Midway through a micro servo's reduction, a gear on a fixed 1.2 mm steel axle is driven at 4.25 to 1 and drives on at 3.25 to 1, with 3.7 N and 11.5 N on its teeth at stall. Both mates turn 6.0 mm away at y -6.0; from this gear's underside (z up, mm) the driver spans z -0.35 to 1.55 (8 teeth, module 0.28, 20°, shift +1.13, tip 3.2, root 1.84, a tooth facing the axle) and the driven wheel 1.55 to 3.7 (26 teeth, module 0.35, 25°, shift -0.48, tip 9.64, root 8.09, a gap facing it). The output gear rests on top at z 4.05 and passes roughly 30 N down to a 3.4 mm collar when a user pushes an arm on, the chamber wall is 5.2 from the axis, and 200,000 greased gears a year must work from -30 to +60 °C.

This gear is also a spacer: the push on the arm goes down through it. So the pinion runs right up to the output gear at z 4.05 mm, and its end face carries the thrust on more than 1.6 mm², under 20 MPa.

The ratios give 34 and 8 teeth. The wheel is 1.2 mm thick, which leaves 0.35 mm below the next wheel, and 10.0 mm across, 0.2 mm inside the chamber wall. The pinion's 25° flanks and +0.5 shift give its teeth a broad foot and leave a rim of 0.48 mm over the 1.25 mm bore.

It is one injection moulding in acetal, which runs well on steel and hardly swells in damp air. The gate lies in a 0.3 mm dimple under the wheel, so its mark clears whatever passes below.

CAD program (CadQuery, mm):

```python
"""Second gear."""

import math
import cadquery as cq

BOTTOM_H = 5.3
MIDDLE_H = 10.6
DECK_Z = BOTTOM_H + MIDDLE_H
AXLE_D = 1.2
RUNNING_PLAY = 0.05
END_PLAY = 0.2
PIN_BOSS_H = 0.2


class Teeth:
    """A ring of involute teeth; the shifts leave the backlash. The flanks begin at form_d, and below it the gaps are hollowed clear of the mate's tips."""

    def __init__(self, count, module, pressure_angle, shift, tip_d, form_d, root_d):
        self.count = count
        self.module = module
        self.pressure_angle = pressure_angle
        self.shift = shift
        self.tip_d = tip_d
        self.form_d = form_d
        self.root_d = root_d


SECOND_WHEEL = Teeth(34, 0.28, 20, -0.83, 10.0, 9.03, 8.64)
SECOND_PINION = Teeth(8, 0.35, 25, 0.5, 3.75, 2.59, 2.2)
FIRST_FACE = 0.8
SECOND_FACE = 1.2
THIRD_FACE = 2.15
WHEEL_GAP = END_PLAY + 0.15  # from each wheel up to the next
BORE_CHAMFER = 0.2
GEAR_GATE = (3.0, 0)
GATE_POCKET_D = 1.4
GATE_POCKET_DEPTH = 0.3
FIRST_Z = DECK_Z + PIN_BOSS_H
SECOND_Z = FIRST_Z + FIRST_FACE + WHEEL_GAP
THIRD_Z = SECOND_Z + SECOND_FACE + WHEEL_GAP
OUTPUT_Z = THIRD_Z + THIRD_FACE + WHEEL_GAP
SIDES = (-1, 1)


def polar(radius, radians):
    return radius * math.cos(radians), radius * math.sin(radians)


def bore_tool(diameter, depth):
    """What a bore takes away, from its mouth at z = 0 upward, with its lead-in."""
    r = diameter / 2
    return (
        cq.Workplane("XZ")
        .polyline([(0, 0), (r + BORE_CHAMFER, 0), (r, BORE_CHAMFER), (r, depth), (0, depth)])
        .close()
        .revolve(360, (0, 0), (0, 1))
    )


def gate_pocket(at):
    """A dimple under a wheel, which keeps the gate's mark clear of what passes below it."""
    pocket = cq.Solid.makeCone(GATE_POCKET_D / 2, GATE_POCKET_D / 2 - GATE_POCKET_DEPTH, GATE_POCKET_DEPTH)
    return cq.Workplane(obj=pocket).translate((*at, 0))


def tooth_outline(teeth, toward, gap=False):
    """The outline of a gear, with a tooth (or a gap) pointing `toward` degrees."""
    pressure = math.radians(teeth.pressure_angle)
    base, tip, root = teeth.module * teeth.count / 2 * math.cos(pressure), teeth.tip_d / 2, teeth.root_d / 2
    pitch = 2 * math.pi / teeth.count

    def half_tooth(radius):
        angle = math.acos(min(base / radius, 1))
        return (math.pi / 2 + 2 * teeth.shift * math.tan(pressure)) / teeth.count + math.tan(pressure) - pressure - math.tan(angle) + angle

    foot = teeth.form_d / 2
    radii = [foot + (tip - foot) * (k / 4) ** 1.5 for k in range(5)]
    outline = cq.Workplane("XY")
    for k in range(teeth.count):
        middle = math.radians(toward) + (k + 0.5 * gap) * pitch
        rising, falling = ([polar(r, middle + side * half_tooth(r)) for r in radii] for side in SIDES)
        outline = (
            outline.spline(rising)
            .threePointArc(polar(tip, middle), falling[-1])
            .spline(falling[::-1])
            .threePointArc(polar(root, middle + pitch / 2), polar(foot, middle + pitch - half_tooth(foot)))
        )
    return outline.close()


wheel = SECOND_WHEEL
wheel_toward = -90
face = SECOND_FACE
pinion = SECOND_PINION
pinion_toward = -90
length = OUTPUT_Z - SECOND_Z
shaft_d = AXLE_D

gear = (
    tooth_outline(wheel, wheel_toward, gap=True)
    .extrude(face)
    .union(tooth_outline(pinion, pinion_toward).extrude(length - face).translate((0, 0, face)))
    .cut(bore_tool(shaft_d + RUNNING_PLAY, length))
    .cut(gate_pocket(GEAR_GATE))
)

result = gear
```
